Driven along a lead screw, this carriage of a laboratory pump presses on two syringe plungers with 129 N, or at a stall up to about 315 N on the highest plungers and 350 N on the lowest, when the screw drives it with 390 N and friction in its bushes takes the rest. Taking the screw's axis as datum, the plungers lie 18 mm to each side and 12 to 26 mm above it, and a deck lies 11 mm below. The carriage runs on two 6.3 mm rods at screw height, 30 mm to each side, in four flanged bushes that are pressed in from both faces: 7.97 mm outside and 3.8 mm long under the flange. The screw is 8 mm thick. A round nut slide of 11.94 mm crosses from the front at screw height, passes the front rod, reaches 10 mm behind the axis and is backed by a spring 14.5 mm long. It moves 2 mm when its button, which stops on the front face, is pressed. The maker needs 1,000 a year.

Tilt is the main load: 129 N at 26 mm above the rods is 3.35 N m, and 315 N is about 8.2 N m, taken by the bushes. Their seats must be in line, so both are reamed through in one set-up, to 7.94 mm for a 0.03 mm press fit. The block is milled from 6061-T6 and anodised.

The thickness comes from what crosses inside. Two bushes of 3.8 mm and the 12 mm bore for the slide need 19.6 mm, so the block is 20 mm thick.

It stands 1.5 mm clear of the deck and is 41.5 mm high, which takes its face 6 mm above the highest plunger axis. It is 84 mm wide. The screw passes through a 10 mm hole with 1 mm to spare all round.

The slide's bore is blind, 66.5 mm deep from the front, so its floor seats the spring. It ends 1.5 mm short of the rear bush's seat.

The model, in CadQuery:

```python
"""Pusher."""

import cadquery as cq

EDGE = 0.4  # broken edges and lead-ins
AXIS_H = 11
PUSHER_T, PUSHER_W, PUSHER_H, PUSHER_R, PUSHER_GAP, PUSHER_HOLE = 20, 84, 41.5, 2, 1.5, 10
ROD_Y = 30
BUSH_SEAT = 7.94
SLIDE_BORE = 12
SLIDE_TAIL = 10
NUT_SPRING = dict(wire=1, outer=10, active_coils=7, free_length=26.5, fitted_length=14.5)

SLIDE_DEPTH = PUSHER_W / 2 + SLIDE_TAIL + NUT_SPRING["fitted_length"]

pusher = (
    cq.Workplane("XY", origin=(0, 0, PUSHER_GAP - AXIS_H))
    .box(PUSHER_T, PUSHER_W, PUSHER_H, centered=(True, True, False))
    .edges("|X")
    .fillet(PUSHER_R)
    .faces("<X")
    .workplane(origin=(0, 0, 0))
    .pushPoints([(-ROD_Y, 0), (ROD_Y, 0)])
    .hole(BUSH_SEAT)
    .faces("<X")
    .workplane(origin=(0, 0, 0))
    .hole(PUSHER_HOLE)
    .faces("<X or >X")
    .edges()
    .chamfer(EDGE)
    .faces("<Y")
    .workplane(origin=(0, 0, 0))
    .cskHole(SLIDE_BORE, SLIDE_BORE + 2 * EDGE, 90, depth=SLIDE_DEPTH)
)

result = pusher
```
